The cover of a sign's bag stores spare cards in four rows, 320 mm apart, and this part forms one row. Most cards are 162 mm wide and 240 mm tall and stand upright, four stacks to a row; the lowest row takes two stacks of word cards up to 340 mm wide. Each stack is up to 3 mm thick. The clear width is 785 mm. A flap hangs over each row and closes on a loop tape, 750 x 25 mm, which this part carries with its middle 189.5 mm above the row's lower edge. On one row a 50 mm wide tab is also sewn over the outer side edge. Cards must be easy to take hold of once the flap is up. Outdoor use, 4,000 a year.

One long strip for a whole row is quicker to sew than four separate pockets. It is 784 mm wide and is stitched down into four pockets of 196 mm, which leaves 34 mm round a 162 mm card for the seams and the stack's thickness. The same strip divided in two gives 392 mm for the word cards, so all four rows use one pattern.

The height is 210 mm. A 240 mm card then stands at least 30 mm proud, enough to grip, while the loop tape still lies wholly on the strip with about 8 mm above it.

I use 0.5 mm nylon cloth, cut on the table and turned under by 10 mm on all four edges, with mitred corners. The tape has to be sewn on while the strip is loose, since its stitches would otherwise close the pockets.

CAD program (FreeCAD, mm):

```python
"""Card pocket strip.

The origin is at the strip's middle, 105 mm above the row's lower edge, on the face that carries the tape; +y is up and +z points to the cover.
"""

import FreeCAD as App
import Part
from FreeCAD import Vector

LEAF_W = 800
CLOTH_T, FOLD_R, SEAM, NOTCH = 0.5, 0.5, 10, 1  # coated nylon, every edge turned in
STIFFENER_T = 5
PADDING_T = 3
SLEEVE_PLAY = 0.5  # of the stiffener in the cover, which is two cloth panels round a stiffener and foam
CARD_POCKET_H = 210
LEAF_T = STIFFENER_T + SLEEVE_PLAY + PADDING_T + 2 * CLOTH_T
EDGE_R, HEM_R = LEAF_T / 4, FOLD_R + CLOTH_T  # outside of a panel's turned-in edge, and of a hem
HEM_T = 2 * HEM_R
FACE_W = LEAF_W - 2 * EDGE_R
POCKETS_W = FACE_W - SEAM - HEM_R


def turned_edge(length):
    """A seam allowance along x, folded up from +y; mitred, as it lies back over the cloth."""
    x = -length / 2
    outer_start, outer_end = Vector(x, 0, 0), Vector(x, 0, HEM_T)
    inner_start, inner_end = Vector(x, 0, HEM_T - CLOTH_T), Vector(x, 0, CLOTH_T)
    profile = Part.Wire([
        Part.Arc(outer_start, Vector(x, HEM_R, HEM_R), outer_end).toShape(),
        Part.LineSegment(outer_end, inner_start).toShape(),
        Part.Arc(inner_start, Vector(x, FOLD_R, HEM_R), inner_end).toShape(),
        Part.LineSegment(inner_end, outer_start).toShape(),
    ])
    fold = Part.Face(profile).extrude(Vector(length, 0, 0))

    z = HEM_T - CLOTH_T
    outline = Part.makePolygon([
        Vector(length / 2, 0, z),
        Vector(length / 2 - SEAM, -SEAM, z),
        Vector(-length / 2 + SEAM, -SEAM, z),
        Vector(-length / 2, 0, z),
        Vector(length / 2, 0, z),
    ])
    allowance = Part.Face(outline).extrude(Vector(0, 0, CLOTH_T))
    return fold.fuse(allowance)


width, height = POCKETS_W - 2 * HEM_R, CARD_POCKET_H - 2 * HEM_R

top = turned_edge(width - 2 * NOTCH).translated(Vector(0, height / 2, 0))
right = (
    turned_edge(height - 2 * NOTCH)
    .rotated(Vector(0, 0, 0), Vector(0, 0, 1), -90)
    .translated(Vector(width / 2, 0, 0))
)

cloth = Part.makeBox(width, height, CLOTH_T, Vector(-width / 2, -height / 2, 0))
for edge in (top, right):
    cloth = cloth.fuse(edge).fuse(edge.rotated(Vector(0, 0, 0), Vector(0, 0, 1), 180))

result = cloth.removeSplitter()
Part.show(result)
```
